Crews lift a 17 kg robot by two handles, one on each long side; design the handle. Forty a year.

It stands on a 10 mm thick deck. Two M4 countersunk screws come up through the deck, 124 mm apart and 5 mm in from its edge, and reach 6 mm above its top. On a line 10 mm further inboard, between those two points, are two deck screws that a straight hex key must reach from above with the handle in place. A battery pack stands 29 mm inboard of the handle's line and rises 50 mm above the deck.

If one hand slips, the other handle takes the whole 170 N. Gloved fingers must fit under it.

A plain bow of 10 mm steel rod does this with two bends and no welding. With 170 N in the middle of a 124 mm span and the feet taken as hinged, the moment is 5.3 N m and the stress 54 MPa, well inside S235.

The bar's centre is 33 mm above the deck, which leaves 28 mm for fingers below it and 114 mm between the legs. Bends of 17 mm centre-line radius leave 16 mm of straight leg. That is enough for an M4 thread 8 mm deep in each end with its tap drill running 2 mm further, so the screws from below need no flange or foot.

The slim rod also solves the access: its inner side is 5 mm from the deck screws' axes, so a hex key passes straight down. Powder coating keeps off rust.

The model, in FreeCAD:

```python
"""Handle."""

import math

import FreeCAD as App
import Part
from FreeCAD import Vector

PITCH = {2.5: 0.45, 3: 0.5, 4: 0.7, 5: 0.8, 6: 1.0}
HANDLE_SPAN = 124
HANDLE_RISE = 33
HANDLE_D = 10
HANDLE_R = 17
HANDLE_THREAD = 8


def drilled(shape, points, d, depth):
    return shape.cut([Part.makeCylinder(d / 2, depth, point) for point in points])


def tapped(shape, points, size, depth):
    """A blind thread, drilled three pitches deeper."""
    shape = drilled(shape, points, size, depth)
    return drilled(shape, points, size - PITCH[size], depth + 3 * PITCH[size])


def make_handle():
    shoulder = HANDLE_RISE - HANDLE_R
    bend = HANDLE_R * (1 - math.sqrt(0.5))  # from the corner's sides to the middle of its arc

    start = Vector(0, 0, 0)
    end = Vector(HANDLE_SPAN, 0, 0)
    a = Vector(0, 0, shoulder)
    b = Vector(HANDLE_R, 0, HANDLE_RISE)
    c = Vector(HANDLE_SPAN - HANDLE_R, 0, HANDLE_RISE)
    d = Vector(HANDLE_SPAN, 0, shoulder)
    path = Part.Wire([
        Part.LineSegment(start, a).toShape(),
        Part.Arc(a, Vector(bend, 0, HANDLE_RISE - bend), b).toShape(),
        Part.LineSegment(b, c).toShape(),
        Part.Arc(c, Vector(HANDLE_SPAN - bend, 0, HANDLE_RISE - bend), d).toShape(),
        Part.LineSegment(d, end).toShape(),
    ])
    profile = Part.Wire([Part.makeCircle(HANDLE_D / 2)])
    handle = path.makePipeShell([profile], True, False)
    return tapped(handle, [start, end], 4, HANDLE_THREAD)


result = make_handle()
Part.show(result)
```
